This part houses the main circuit board of a drone's camera gimbal and sits between a lid and a carrier plate. 400 a year. Heights are from the lid's seam, positions from the centre.

- Board: 51.9 mm square, 1.2 thick, corners cut by 4.5. Its upper face lies at 3.5, with M1.6 screws from below on 40 by 32.
- The lid's M1.6 screws come from below and the carrier plate's from above, both on a 52.5 square.
- A motor cup above the carrier is held by four M2 screws on a 22 mm circle, at 45° to the sides. Their heads, 1.6 high, lie inside this part. Each pulls up to 62 N.
- A cable bundle leaves upward through the cup's central 11.5 mm bore.
- Sockets on one side, up to 2.3 high: 14.5 wide at x = -11.8, 13.25 at 12.4, and 4.6 at 0.6.
- Room: 60 mm square, 10 high. Dry, dusty air.

The board nearly fills the plan, so the walls have to be thin: a 54.5 mm square with 1 mm walls leaves 0.3 mm round the board. There is no room for corner screws inside, so 4.2 mm bosses straddle the walls and bulge out to 56.7 mm. Each is drilled through and tapped from both ends, for lid and carrier.

I mill it from 6061-T6; 400 a year would not repay a die. The room's corners have a 1.6 mm radius for a 3 mm cutter.

The part is 8.8 mm high with a 1 mm ceiling. The M2 heads then end 2.7 mm above the board. At 62 N, a 4 mm head shears the ceiling with 62/(π × 4 × 1) = 5 MPa. Four 3.6 mm posts hang from the ceiling to carry the board. A 14 mm hole passes the cables. The socket windows are open notches at the seam, 2.4 mm high.

The part in FreeCAD (millimetres):

```python
"""Box body. z = 0 lies 4.5 below the lid's seam."""

import math
import FreeCAD as App
import Part
from FreeCAD import Vector

M16_D, M16_CORE = 1.6, 1.25
M2_CLEAR = 2.2
TAP_DEPTH = 3.6
CORNER_R = 1.6  # inside corners are left by a 3 mm cutter
BOX_W, BOX_WALL, BOX_SCREWS = 54.5, 1, 52.5
SEAM_Z, BOX_TOP = 4.5, 13.3
BOX_BOSS_D = 4.2
PORT_TOP, GH_SILL, SERVICE_SILL = 6.9, 2.4, 4  # the windows pass JST GH and SUR plugs
GH9_X, GH8_X, SERVICE_X = -11.8, 12.4, 0.6
PORTS = [(GH9_X, 15.5, GH_SILL), (GH8_X, 14.3, GH_SILL), (SERVICE_X, 7, SERVICE_SILL)]
PORT_R = 1
PILOT_HOLE_D = 14
CUP_SCREW_R = 11
BOARD_BOSS_D = 3.6
MAIN_Z = 8
MAIN_SCREWS = (40, 32)


def polar(radius, angles):
    return [(radius * math.cos(math.radians(a)), radius * math.sin(math.radians(a))) for a in angles]


def corners(width, depth):
    return [(i * width / 2, j * depth / 2) for i, j in ((-1, -1), (1, -1), (1, 1), (-1, 1))]


CUP_SCREWS = polar(CUP_SCREW_R, range(45, 360, 90))


def cylinders(points, d, z0, z1):
    return [Part.makeCylinder(d / 2, z1 - z0, Vector(x, y, z0)) for x, y in points]


def swapped(p):
    """The point mirrored in the diagonal x = y."""
    return Vector(p.y, p.x, p.z)


def square_prism(arcs, height):
    """A square prism; arcs shape its (+, +) corner, counterclockwise, and repeat at the others."""
    end = arcs[-1][-1]
    side = [Part.Arc(*points).toShape() for points in arcs]
    side.append(Part.LineSegment(end, Vector(-end.x, end.y, end.z)).toShape())
    edges = [e.rotated(Vector(0, 0, 0), Vector(0, 0, 1), a) for a in (0, 90, 180, 270) for e in side]
    return Part.Face(Part.Wire(edges)).extrude(Vector(0, 0, height))


def box_outside(height):
    """The square box with its round corner bosses."""
    r = BOX_BOSS_D / 2
    boss = Vector(BOX_SCREWS / 2, BOX_SCREWS / 2, SEAM_Z)
    out = BOX_W / 2 - boss.x
    start = boss + Vector(out, -math.sqrt(r**2 - out**2), 0)
    middle = boss + Vector(1, 1, 0).normalize() * r
    return square_prism([(start, middle, swapped(start))], height)


def box_room(height):
    """The inside of the box, between its corner bosses."""
    r = BOX_BOSS_D / 2
    boss = Vector(BOX_SCREWS / 2, BOX_SCREWS / 2, SEAM_Z)
    reach = math.sqrt((r + CORNER_R) ** 2 - CORNER_R**2)
    centre = boss - Vector(CORNER_R, reach, 0)
    to_boss = (boss - centre).normalize()
    start = centre + Vector(CORNER_R, 0, 0)
    middle = centre + (Vector(1, 0, 0) + to_boss).normalize() * CORNER_R
    end = centre + to_boss * CORNER_R
    boss_middle = boss - Vector(1, 1, 0).normalize() * r
    return square_prism(
        [
            (start, middle, end),
            (end, boss_middle, swapped(end)),
            (swapped(end), swapped(middle), swapped(start)),
        ],
        height,
    )


def port_windows():
    windows = []
    for x, width, sill in PORTS:
        window = Part.makeBox(width, BOX_WALL, PORT_TOP - sill, Vector(x - width / 2, -BOX_W / 2, sill))
        across = [e for e in window.Edges if abs(e.Length - BOX_WALL) < 1e-6]
        windows.append(window.makeFillet(PORT_R, across))
    return windows


height, ceiling = BOX_TOP - SEAM_Z, BOX_TOP - BOX_WALL
bosses = corners(BOX_SCREWS, BOX_SCREWS)
main_screws = corners(*MAIN_SCREWS)

box = box_outside(height).cut(box_room(ceiling - SEAM_Z))
box = box.multiFuse(cylinders(main_screws, BOARD_BOSS_D, MAIN_Z, ceiling)).removeSplitter()
box = box.cut(cylinders([(0, 0)], PILOT_HOLE_D, ceiling, BOX_TOP))
box = box.cut(cylinders(CUP_SCREWS, M2_CLEAR, ceiling, BOX_TOP))
box = box.cut(port_windows())
box = box.cut(cylinders(bosses + main_screws, M16_CORE, SEAM_Z, BOX_TOP))
box = box.cut(cylinders(bosses, M16_D, BOX_TOP - TAP_DEPTH, BOX_TOP))
box = box.cut(cylinders(bosses, M16_D, SEAM_Z, SEAM_Z + TAP_DEPTH))
box = box.cut(cylinders(main_screws, M16_D, MAIN_Z, MAIN_Z + TAP_DEPTH))

result = box.removeSplitter()
Part.show(result)
```
